A sampling pump squeezes a soft tube with three rollers. This part carries them round and is driven by the motor's shaft.

Datum: the motor's axis, at the height of the tube's centre.

- Chamber: 40 mm bore, floor at -9.5 mm, lid at +9.5 mm.
- Tube: 6 mm outside, along the chamber's wall. Pinched flat it is about 8.3 mm high.
- Rollers: 12 mm diameter, 9.4 mm long, bore 3.1 mm. Their axes lie evenly on a 12.5 mm radius, and they must spin freely.
- Pins: stainless steel dowels, 3 x 16 mm.
- Shaft: 6 mm with one flat 2.5 mm from the axis, from -8.5 to +4.5 mm.
- 198 rpm in both directions; 0.2 N m rated, 0.5 N m peak at stall.
- It may get wet when a tube leaks.
- 200 a year, so tooling must stay small.

Each pin needs support at both ends, so the carrier has two cheeks of 3.5 mm with 10 mm between them. That gives the rollers 0.6 mm of end play and clears the flattened tube. At 33 mm diameter the cheeks end 2 mm inside the rollers' reach, so only the rollers touch the tube at its pinch.

A hub with three spokes fills the space between the rollers and joins the cheeks. It clears each roller by 0.6 mm.

I print it in PA12 powder. Milling would have to reach in between the cheeks, and 200 a year do not pay for a mould. The axis stands upright, so that the pin holes stay round. They need 2.92 mm for a press fit, but powder printing holds only about ±0.2 mm, so if printed to size some pins would sit loose and others jam. The holes are therefore drawn at 2.6 mm and reamed to 2.92 mm after printing. The D bore has the same trouble: it needs 0.05 mm of play all round, so if printed to size some carriers would not go on the shaft and others would rattle. It is drawn at 5.8 mm with its flat 2.4 mm from the axis, and broached after printing to 6.1 mm and 2.55 mm; one small D-shaped broach does it. The carrier is 17 mm high, so floor and lid keep the 16 mm pins in.

The D bore is the weak spot. At 0.5 N m the flat's edge sees 3 x 500 / (13 x 1.66²) = 42 MPa, close to PA12's yield of about 48 MPa. Stalls must be cut short. At rated torque it is 17 MPa.

The model, in OpenSCAD:

```openscad
// Roller carrier.

$fn = 96;

ROLLER_D = 12;
ROLLER_R = 12.5;
ROLLERS = 3;
CARRIER_D = 33;
CARRIER_H = 17;
CHEEK_T = 3.5;
PIN_D = 3;
MOTOR_SHAFT_D = 6;
MOTOR_FLAT = 2.5;
eps = 0.01;

module round_bar(d, low, high) {
    translate([0, 0, low]) cylinder(d = d, h = high - low);
}

module roller_seats() {
    for (k = [0 : ROLLERS - 1])
        rotate([0, 0, 180 + 360 * k / ROLLERS]) translate([ROLLER_R, 0, 0]) children();
}

module d_shaft(play, low, high) {
    d = MOTOR_SHAFT_D + 2 * play;
    translate([0, 0, low]) linear_extrude(height = high - low)
        difference() {
            circle(d = d);
            translate([MOTOR_FLAT + play, -d / 2]) square(d);
        }
}

half = CARRIER_H / 2;

difference() {
    union() {
        round_bar(CARRIER_D, -half, CHEEK_T - half);
        round_bar(CARRIER_D, half - CHEEK_T, half);
        // hub and three spokes between the rollers
        linear_extrude(height = CARRIER_H, center = true)
            difference() {
                circle(r = ROLLER_R - 1);
                roller_seats() circle(r = ROLLER_D / 2 + 0.6);
            }
    }
    d_shaft(-0.1, -half - eps, half + eps);  // broached after printing to 0.05 of play
    roller_seats() round_bar(PIN_D - 0.4, -half - eps, half + eps);  // reamed to 2.92 for a press fit; floor and lid shut the pins in
}
```
